The balancer's crank pin, 40 mm across, is pressed into the robot's lower arm from outside. We need a cover that keeps dust out of its bore and stops the pin from creeping out.

Datum is the arm's milled seat round the bore. The seat is about 118 mm across and its opening 81. The pin's end lies 0.5 mm below the seat, on the same axis. Twelve M6 threads, 22 mm deep, stand on a 98 mm circle. The pin carries its load crosswise, so only slight axial forces reach the cover. Fitters take it off to draw the pin. The balancer's springs pull on the pin with 12 kN when the arm is upright and 26 kN at full reach. Jacking screws in the drum's closed end must take that load first, and they reach the spring plate only with the arm upright. Quantity: 300 a year.

A plain disc does both jobs. Its flat inner face lies 0.5 mm from the pin, so the pin can creep no further than that.

The disc is 114 mm across. That covers the 81 mm opening, stays on the 118 mm seat, and leaves metal outside the screw heads, which reach a radius of 54 mm. It is 10 mm thick, so an M6 x 30 screw has 20 mm in the arm. The twelve holes are 6.6 mm.

Mild steel is enough for so light a load. The disc is turned from bar, which gives a true inner face, and then drilled on the mill. The outer edge has a 1.5 mm chamfer, as hands and slings pass it. There is also a blind 5 mm hole in the middle of the outer face.

A bare disc would not tell a fitter that the pin is under spring load, and a pin drawn in that state lets the rod snap back. So the outer face carries a printed polyester label, 50 x 25 mm, between the middle hole and the screw heads: "Spring load. Set arm upright and tighten jacking screws against spring plate before drawing pin." Its near long edge lies 4 mm from the disc's middle, which puts its far corners 38 mm out; the screw heads begin at 44 mm. It is stuck on after the arm is sprayed, so that no paint hides it.

The part in CadQuery (millimetres):

```python
"""Pin cap."""

import cadquery as cq

CLEAR = {3: 3.4, 4: 4.5, 5: 5.5, 6: 6.6, 8: 9, 10: 11, 12: 13.5, 16: 17.5, 20: 22}

# After painting, a spring-load warning label of 50 x 25 goes on the outer face, between the middle hole and the screw heads
piece = (
    cq.Workplane("XY")
    .circle(57)
    .extrude(10)
    .faces("<Z").edges().chamfer(0.5)
    .faces(">Z").edges().chamfer(1.5)
)
piece = (
    piece.faces(">Z").workplane(origin=(0, 0, 10))
    .polarArray(98 / 2, 15, 360, 12)
    .hole(CLEAR[6])
)
piece = piece.faces(">Z").workplane(origin=(0, 0, 10)).hole(5, 4)

result = piece
```
